A cabinet on a mobile robot is cooled by one fan that blows out through slots in its rear skin. The part wanted here carries the fan and closes the gap round it.

- Two square steel posts, 20 mm wide, stand 300 mm apart between centres. The fan sits midway.
- The skin lies 4 mm outside the posts' rear faces and must rest flat on this part, so that warm air can't return.
- Fan: 120 mm square, bore 116 mm, four 4.3 mm holes on a 105 mm square, 5 mm flange, 260 g. It mounts on the inside.
- Above and below, the space between the posts is free for 180 mm from the fan's centre.
- Driving shakes the cabinet lightly.
- 100 a year.

The 4 mm between posts and skin sets the thickness: a 4 mm steel plate welded on the posts' rear faces fills it exactly, and the skin lies on it all round the outlet. The plate is 300 mm wide, so each edge covers half a post and leaves the other half for the weld.

It is 134 mm high, 7 mm more than the fan at top and bottom. The 116 mm opening matches the fan's bore and adds no step to the flow.

Nothing may stand out under the skin. The four 4.5 mm holes are therefore countersunk from outside to 9.4 mm, and the M4 heads lie 0.2 mm below the face. The countersink leaves about 1.6 mm of straight hole. The outline and opening are cut by laser; the holes are drilled and countersunk in a jig. A 260 g fan hardly loads S235 of this thickness.

The part in CadQuery (millimetres):

```python
"""Fan plate. It fills the 4 mm between posts and skin, so that the skin lies on it and no air comes back.

The origin is the fan's centre on the outer face, under the skin; x runs from post to post, and z into the cabinet.
"""

import cadquery as cq

CLEAR = {2: 2.4, 2.5: 2.9, 3: 3.4, 4: 4.5, 5: 5.5, 6: 6.6, 8: 9, 10: 11, 12: 13}
SUNK_HEAD, SUNK_BELOW = 2.24, 0.2  # ISO 10642 head over thread; how far it lies under the face
HOOP_T = 4
REAR_UPRIGHT_Y = 150
FAN_BORE = 116
FAN_SCREWS = 105
FAN_PLATE_H = 134

plate = (
    cq.Workplane("XY")
    .box(2 * REAR_UPRIGHT_Y, FAN_PLATE_H, HOOP_T, centered=(True, True, False))
    .edges("|Z")
    .fillet(4)
    .faces("<Z")
    .workplane(origin=(0, 0, 0))
    .hole(FAN_BORE)
    .faces("<Z")
    .workplane(origin=(0, 0, 0))
    .rarray(FAN_SCREWS, FAN_SCREWS, 2, 2)
    .cskHole(CLEAR[4], SUNK_HEAD * 4 + 2 * SUNK_BELOW, 90)
)

result = plate
```
